Mist from a wafer saw is drawn off through an upright oblong duct, and the room's exhaust hose is round. Design the piece between them.

The datum is the centre of the duct's top end. The duct is 53 mm wide, left to right, and 73 mm deep outside, 47 × 67 mm inside. The hose has a 100 mm bore. Its lower end is 88 mm above the datum, and its axis is upright, 16.5 mm to the right and 2.5 mm to the rear. A 12 mm wide clip holds it. The keyboard and monitor housings stand 46 mm to the left, from 29 mm upward.

The flow is 2.5 m³/min of air at slight suction, with water droplets and silicon dust. Water that settles should run back into the duct. The hose weighs about 0.4 kg and is also held higher up. We build 80 saws a year and have no steel moulds.

The passage changes from oblong to round and shifts sideways at the same time. Folded sheet would need many seams for that, and a mould is ruled out, so the part is sintered from PA12 powder and painted.

The foot is 55 × 75 mm outside and 47 × 67 mm inside. It is glued on the duct's end with the bores in line, so there is no step to catch dust. After 34 mm of straight duct, the section opens over 54 mm to a round of 100 mm, on the hose's axis. This funnel has no level ledge inside, so settled water runs back down.

The round spigot is 36 mm long, three times the clip's width. Its left side is 33.5 mm from the datum, which leaves 12 mm to the housings for hose and clip.

The wall is 4 mm throughout, measured horizontally. Air speed is 0.0417 / 0.00315 = 13 m/s in the foot, and falls to 0.0417 / 0.00665 = 6 m/s in the 92 mm bore.

The model, in FreeCAD:

```python
"""Hose adapter.

The datum, the centre of the duct's top end, lies at (427.5, -197.5, 1074) here.
X runs to the right, Y to the rear and Z up.
"""

import math

import FreeCAD as App
import Part
from FreeCAD import Vector

DUCT_X, DUCT_Y, DUCT_Z = (400, 455), (-235, -160), (992, 1060, 1074, 1108, 1162)
HOSE_D = 100
HOSE_PATH = ((444, -195, 1162), (443, -193, 1205), (438, -150, 1280), (432, -55, 1380), (431, 0, 1460), (433, 5, 1530))


def rounded_rectangle(centre, width, depth, radius):
    """Closed horizontal wire, centred on the given point."""
    arcs = []
    for i, (sx, sy) in enumerate(((1, 1), (-1, 1), (-1, -1), (1, -1))):
        corner = centre + Vector(sx * (width / 2 - radius), sy * (depth / 2 - radius), 0)
        circle = Part.Circle(corner, Vector(0, 0, 1), radius)
        arcs.append(Part.Arc(circle, i * math.pi / 2, (i + 1) * math.pi / 2).toShape())
    edges = []
    for i, arc in enumerate(arcs):
        following = arcs[(i + 1) % 4]
        edges += [arc, Part.makeLine(arc.Vertexes[-1].Point, following.Vertexes[0].Point)]
    return Part.Wire(edges)


collar, neck, mouth = DUCT_Z[2:]
bodies = []
for inset in (0, 4):
    duct = rounded_rectangle(
        Vector(sum(DUCT_X) / 2, sum(DUCT_Y) / 2, neck),
        DUCT_X[1] - DUCT_X[0] - 2 * inset,
        DUCT_Y[1] - DUCT_Y[0] - 2 * inset,
        5 - inset,
    )
    spigot = rounded_rectangle(
        Vector(HOSE_PATH[0][0], HOSE_PATH[0][1], mouth),
        HOSE_D - 2 * inset,
        HOSE_D - 2 * inset,
        HOSE_D / 2 - inset - 0.1,
    )
    body = Part.makeLoft([duct, spigot], True, False)
    body = body.fuse(Part.Face(duct).extrude(Vector(0, 0, collar - neck)))
    body = body.fuse(Part.Face(spigot).extrude(Vector(0, 0, 36)))
    bodies.append(body.removeSplitter())

outside, inside = bodies
result = outside.cut(inside)
Part.show(result)
```
